Air at 5.5 bar lifts the needle of a high-pressure water valve, and springs shut it. Design the housing for piston and springs. Heights are from the end of the valve's neck, which has an M22 x 1.5 male thread and a shoulder 13 mm below. A weep hole, 1.5 mm across, leaves the neck 11.5 mm below its end and must stay open. A bearing flange, 16 mm across and 3 mm thick, lies on the neck and must be held down against 15 kN. An 8 mm rod with an O-ring passes up to a 62 mm piston, whose underside is at 14 mm when shut. A screwed lid, M68 x 1.5 and 12 mm thick, has its underside at 43.5 mm and takes up to 2.5 kN from springs and rod. Air comes through an M5 elbow. The unit tilts with a cutting head, in spray, and 60 are built a year.

The housing does two jobs of very different size: it holds 5.5 bar, and it is also the nut that keeps the bearing down against 15 kN. Because it rides on a tilting head I turn it from 6061-T6 and put the metal where the 15 kN goes.

That is the boss, 32 mm across, round the M22 thread. At the thread's relief 406 mm² are left, so 37 N/mm². Over the bearing's flange the floor is 10 mm thick. Outside the boss it thins to 6 mm, enough for air and for the M5 port, which enters from below.

The barrel is 74 mm across, with 6 mm of wall round the piston and 2.75 mm at the lid thread's relief, where the lid's 2.5 kN cause only 4 N/mm². The rod's O-ring has its groove in the floor. A cone at the top of the bore leads the piston's ring in without cutting it.

To press the bearing down with 15 kN, the housing's thread needs about 0.2 x 15 kN x 22 mm = 66 N m, and a plain round barrel would give a spanner no hold. So the foot of the barrel has two flats, 70 mm across and 15 mm high, which leave 4 mm of the 6 mm wall round the bore. The chamfer below them is only 1 mm, as one of 2 mm would be as deep as the flats and narrow them to nothing at their lower edge.

The part in build123d (millimetres):

```python
"""Air cylinder. Heights are from the tip of the cutting head's nozzle; the end of the valve's neck is at z = 244."""

from build123d import *

Z = Vector(0, 0, 1)
RELIEF = 3
VALVE_SHOULDER = 231
VALVE_Z1 = 244
NECK_D = 22
BEARING_FLANGE = (16, 3)
AIR_D, AIR_BORE, AIR_BOSS, AIR_BASE, AIR_FLOOR, AIR_THREAD, AIR_PORT_Y, LID_H = 74, 62, 32, 251, 257, 68, 25, 12
AIR_FLATS = (70, 15)  # across, high; for the spanner that presses the bearing down
ROD_D = 8
ROD_RING_Z = 252.5
ROD_GROOVE = 10.5
ROD_FLANGE = (30, 2)
PISTON_Z = 258
PISTON_H = 8
STACK_H = 19.5
STACK_Z = PISTON_Z + PISTON_H + ROD_FLANGE[1]
LID_Z = STACK_Z + STACK_H
AIR_SEAT, AIR_TOP = VALVE_Z1 + BEARING_FLANGE[1], LID_Z + LID_H


def boss(d, length, spots, along, mode=Mode.ADD):
    with Locations(*[Plane(spot, z_dir=along) for spot in spots]):
        Cylinder(d / 2, length, align=(Align.CENTER, Align.CENTER, Align.MIN), mode=mode)


def drill(d, depth, spots, along):
    boss(d, depth, spots, along, Mode.SUBTRACT)


def outline(points):
    """A polygon of (u, v) or (u, v, corner radius)."""
    area = sum(a[0] * b[1] - b[0] * a[1] for a, b in zip(points, [*points[1:], points[0]]))
    with BuildSketch() as sketch:
        Polygon(*[p[:2] for p in (points if area > 0 else points[::-1])], align=None)
        for radius in sorted({p[2] for p in points if len(p) > 2 and p[2]}):
            corners = [Vector(p[:2]) for p in points if len(p) > 2 and p[2] == radius]
            fillet([v for v in sketch.vertices() if any((Vector(v) - c).length < 1e-4 for c in corners)], radius)
    return sketch.sketch


def turned(profile, spot=(0, 0, 0), along=Z, mode=Mode.ADD):
    """Revolves (radius, height) about the line through spot."""
    revolve(Plane(spot, z_dir=along) * (Plane.XZ * outline(profile)), Axis(spot, along), mode=mode)


def groove(d0, d1, z0, z1):
    """Round the z axis, between two diameters."""
    turned([(d0 / 2, z0), (d1 / 2, z0), (d1 / 2, z1), (d0 / 2, z1)], mode=Mode.SUBTRACT)


AIR_PORT = (5, AIR_FLOOR - AIR_BASE, [(0, AIR_PORT_Y, AIR_BASE)], Z)

r, bore, boss_r, low = AIR_D / 2, AIR_BORE / 2, AIR_BOSS / 2, VALVE_SHOULDER + RELIEF
with BuildPart() as part:
    turned([(NECK_D / 2, low), (boss_r - 0.5, low), (boss_r, low + 0.5), (boss_r, AIR_BASE), (r - 1, AIR_BASE), (r, AIR_BASE + 1), (r, AIR_TOP - 0.5), (r - 0.5, AIR_TOP),
            (AIR_THREAD / 2, AIR_TOP), (AIR_THREAD / 2, LID_Z), (bore + 0.7, LID_Z), (bore, LID_Z - 2), (bore, AIR_FLOOR), (ROD_D / 2, AIR_FLOOR), (ROD_D / 2, AIR_SEAT), (NECK_D / 2, AIR_SEAT)])
    groove(0, AIR_THREAD + 0.5, LID_Z, LID_Z + RELIEF)
    groove(0, NECK_D + 0.5, AIR_SEAT - RELIEF, AIR_SEAT)
    groove(0, ROD_GROOVE, ROD_RING_Z - 1, ROD_RING_Z + 1)
    drill(*AIR_PORT)
    with Locations(*[(s * (AIR_FLATS[0] + AIR_D) / 2, 0, AIR_BASE) for s in (1, -1)]):
        Box(AIR_D, AIR_D, 2 * AIR_FLATS[1], mode=Mode.SUBTRACT)  # the flats are open below

result = part.part
```
